Each of a drone's four folding arms is held open or folded by a small slider that a spring drives against the hinge post. All distances run from the hinge axis along the slider's channel. The post is 8.4 mm across and has two V-notches, 1.05 mm deep with 40° flanks, each 1.5° beyond the arm's stop, so the slider rests on one flank. It reaches the post through a window 2.7 mm wide; from 5.6 mm outward the channel is 3.7 mm wide and 3.8 mm high, and it ends at 14.5 mm. The spring is 3.5 mm across, of 0.7 mm wire, 7 mm long when fitted, and pushes with 22 N in the notch and 39 N on the crest. The slider must not be able to crush the spring. The arm is lowered over the post in its folded position, with slider and spring already in it; until then the slider stands 0.4 mm further in. It works dry or lightly greased against ABS, and 240,000 are needed a year.

Acetal slides well on ABS and keeps its edge under 39 N, and at 240,000 a year it is moulded.

The nose is 2.5 mm wide with 40° flanks to match the notch, and its tip is rounded to 0.6 mm so that it rides over the crest without scraping. Its tip is placed for contact on one flank, 1.5° off the notch's middle; that keeps a steady pull toward the stop. The nose's lower edge is bevelled by 0.35 mm at 45°, so that the notch pushes the slider back as the arm comes down over the post; the slider must go in with this edge down.

Behind the nose, a body 3.5 mm square and 1.5 mm long guides it with 0.1 mm of play a side and carries the spring on its back face at 7.5 mm.

A 1.9 mm pin runs inside the spring's 2.1 mm bore and keeps it straight. The pin ends at 13.5 mm, so it meets the channel's end after 1 mm of travel. The crest needs about 0.75 mm. The mould parts through the pin, with the gate at its end, away from the sliding faces. The gate's stub is trimmed to 0.1 mm or less, because it takes from the 0.25 mm of travel left beyond the crest.

The model, in build123d:

```python
"""Detent slider. Drawn from the hinge along y, resting on one flank of a notch; its pin guides the spring and ends the stroke."""

import math
from build123d import *

DRAFT = 1.0
POST_D = 8.4
NOTCH_DEPTH = 1.05
NOTCH_FLANK = 40
NOTCH_PAST = 1.5
NOSE_W = 2.5
NOSE_R = 0.6
SLIDER_W = 3.5
SLIDER_PIN_D = 1.9
SLIDER_SHOULDER = 6
SLIDER_BACK = 7.5
SLIDER_RANGE = (-0.4, 1)
SPRING_FITTED = 7
SPRING_SEAT = SLIDER_BACK + SPRING_FITTED


def slope(angle):
    return math.tan(math.radians(angle))


def both(half):
    """A symmetric outline from its +x half."""
    return [*half, *((-p[0], *p[1:]) for p in reversed(half) if p[0])]


def outline(points, z=0.0, inset=0.0):
    """A closed wire through corners (x, y) or (x, y, radius), set in by inset."""
    if sum(a[0] * b[1] - a[1] * b[0] for a, b in zip(points, [*points[1:], points[0]])) < 0:
        points = points[::-1]
    spots, corners = [Vector(p[0], p[1], z) for p in points], []
    for k, p in enumerate(points):
        a, b = (spots[k] - spots[k - 1]).normalized(), (spots[(k + 1) % len(spots)] - spots[k]).normalized()
        corner = spots[k] + Vector(-a.Y - b.Y, a.X + b.X) * (inset / (1 + a.dot(b)))
        turn = math.atan2(a.cross(b).Z, a.dot(b))
        if len(p) > 2 and p[2]:
            r = max(p[2] - math.copysign(1, turn) * inset, 0.2)
            reach = r * math.tan(abs(turn) / 2)
            corners.append((corner - a * reach, corner + (b - a).normalized() * (math.hypot(r, reach) - r), corner + b * reach))
        else:
            corners.append((corner,))
    edges = []
    for here, after in zip(corners, [*corners[1:], corners[0]]):
        edges += [Edge.make_three_point_arc(*here)] if len(here) == 3 else []
        edges.append(Edge.make_line(here[-1], after[0]))
    return Wire(edges)


def slab(points, z0, z1, draft=DRAFT, inset=0.0):
    """An outline drawn from z0 to z1, narrowing by the draft on its way."""
    with BuildPart() as feature:
        with BuildSketch(Plane.XY.offset(z0)):
            add(Face(outline(points, inset=inset)))
        if draft:
            with BuildSketch(Plane.XY.offset(z1)):
                add(Face(outline(points, inset=inset + abs(z1 - z0) * slope(draft))))
            loft(ruled=True)
        else:
            extrude(amount=z1 - z0)
    return feature.solid()


def peg(x, y, z0, z1, d, draft=DRAFT):
    """A round boss or core pin, d across at z0, narrowing toward z1."""
    plane, height = Plane((x, y, z0), x_dir=(1, 0, 0), z_dir=(0, 0, z1 - z0)), abs(z1 - z0)
    return Solid.make_cone(d / 2, d / 2 - height * slope(draft), height, plane) if draft else Solid.make_cylinder(d / 2, height, plane)


def block(x0, x1, y0, y1, z0, z1):
    return Solid.make_box(abs(x1 - x0), abs(y1 - y0), abs(z1 - z0), Plane((min(x0, x1), min(y0, y1), min(z0, z1))))


def fore(shape):
    """Stands a shape up: its y becomes the height and its z points forward."""
    return Plane.XZ * shape


apex = POST_D / 2 - NOTCH_DEPTH + POST_D / 2 * slope(NOTCH_PAST) * slope(NOTCH_FLANK)
nose, half = both([(0, apex, NOSE_R), (NOSE_W / 2, apex + NOSE_W / 2 * slope(NOTCH_FLANK)), (NOSE_W / 2, SLIDER_BACK - 0.5)]), SLIDER_W / 2
with BuildPart() as slider:
    add([slab(nose, half, 0.35 - half, 0), slab(nose, 0.35 - half, -half, 45), block(-half, half, SLIDER_SHOULDER, SLIDER_BACK, -half, half)])
    add(fore(peg(0, 0, -SLIDER_BACK, SLIDER_RANGE[1] - SPRING_SEAT, SLIDER_PIN_D, 0)))

result = slider.part
```
